We need the panel that closes the middle of the pedestal's back and carries its electrical connections. The opening is 156 wide and 60 high. Take its centre as datum, seen from behind. Two uprights stand inside it, each with an M4 thread at 68 left and right, at mid-height.

The panel holds three things:
- a switched C14 inlet, which snaps into a 47.5 x 27.5 cut-out in 1.5 mm sheet and has a flange of 51.5 x 31;
- a GX12 socket with a 12 mm thread and a nut 14 across flats;
- an M4 stud for the panel's own earth lead.

Someone pulls the panel off backward to reach the bay behind it, while the pedestal stands bolted down indoors. Two of the M10 floor bolts stand in the way, 45 left and right and 32 outside the panel, with their heads on the level of the opening's lower edge. The lid overhangs the panel by up to 12. Hands push plugs into it daily. 60 a year.

The inlet's snaps settle the thickness at 1.5 mm. I use DC01 sheet, laser-cut and powder-coated; every feature is a hole through a flat blank, so nothing needs bending.

The blank is 154.5 x 59.5. It leaves about 0.7 at each side and 0.5 under the lid, so it draws off without scraping. After 14 it is past the lid's edge, and there it is lifted 10, over the heads of the floor bolts. The inlet's body, still under the lid, has 16 of room above it for that. Two 4.5 holes at 68 take the M4 screws.

The inlet sits 32 left of centre, which leaves over 6 mm between its flange and the screw head beside it. The 12.2 hole for the socket is 35 to the right, so a hand can turn its plug clear of the mains lead. The earth stud's 4.5 hole goes between them, 12 right of centre. The powder is masked round that hole, because the earth has to reach bare steel.

The inlet's cut-out is masked too, on its edges, 5 wide round it on the back and 2.5 wide on the front. Powder is some 0.07 thick: on all sides it would narrow the cut-out to about 47.36 x 27.36 and thicken the sheet to 1.64, and the inlet could jam or its snaps fail to catch. Powder left under the flange alone would still make the sheet 1.57. The flange hides the bare border on the front but for a line under 1 wide. That line and the border on the back get a thin lacquer against rust, once the inlet is in.

The part in FreeCAD (millimetres):

```python
"""Inlet panel."""

import math

import FreeCAD as App
import Part
from FreeCAD import Vector

SOLE = 80  # top of the pedestal


def oblong(x0, x1, y0, y1, thick, radius=0):
    block = Part.makeBox(x1 - x0, y1 - y0, thick, Vector(x0, y0, 0))
    if radius:
        corners = [e for e in block.Edges if e.BoundBox.ZLength > thick / 2]
        block = block.makeFillet(radius, corners)
    return block


def disc(d, thick, x=0, y=0):
    return Part.makeCylinder(d / 2, thick, Vector(x, y, 0))


CLEAR = {2: 2.4, 3: 3.4, 4: 4.5, 5: 5.5, 6: 6.6, 8: 9}

PEDESTAL_D, RIM_T, TOP_T = 600, 1.5, 4
FOOT_H = 10
BASE_T = 6
DECK = FOOT_H + BASE_T
POST_H = SOLE - TOP_T - DECK
PANEL_ARC = 30
PANEL_W = 2 * (PEDESTAL_D / 2 - RIM_T) * math.sin(math.radians(PANEL_ARC / 2))
INLET_X = 32
STOP_X = -35
PANEL_EARTH_X = -12
PANEL_SCREW_X = 68
PANEL_HOLES = [disc(CLEAR[4], RIM_T, x) for x in (-PANEL_EARTH_X, PANEL_SCREW_X, -PANEL_SCREW_X)]


def make_inlet_panel():  # cut-outs for an IEC 60320 C14 inlet and a GX12 socket
    # Masked from the powder: round the earth stud's hole, and the inlet's cut-out on its edges, 5 wide round it on the back (z = 0) and 2.5 on the front.
    # Once the inlet is in, the steel left bare round it gets a thin lacquer; the earth stud's seat stays bare.
    plate = oblong(-PANEL_W / 2, PANEL_W / 2, -POST_H / 2, POST_H / 2 - 0.5, RIM_T)
    windows = [oblong(-INLET_X - 23.75, -INLET_X + 23.75, -13.75, 13.75, RIM_T, 1), disc(12.2, RIM_T, -STOP_X)]
    return plate.cut(windows + PANEL_HOLES)


result = make_inlet_panel()
Part.show(result)
```
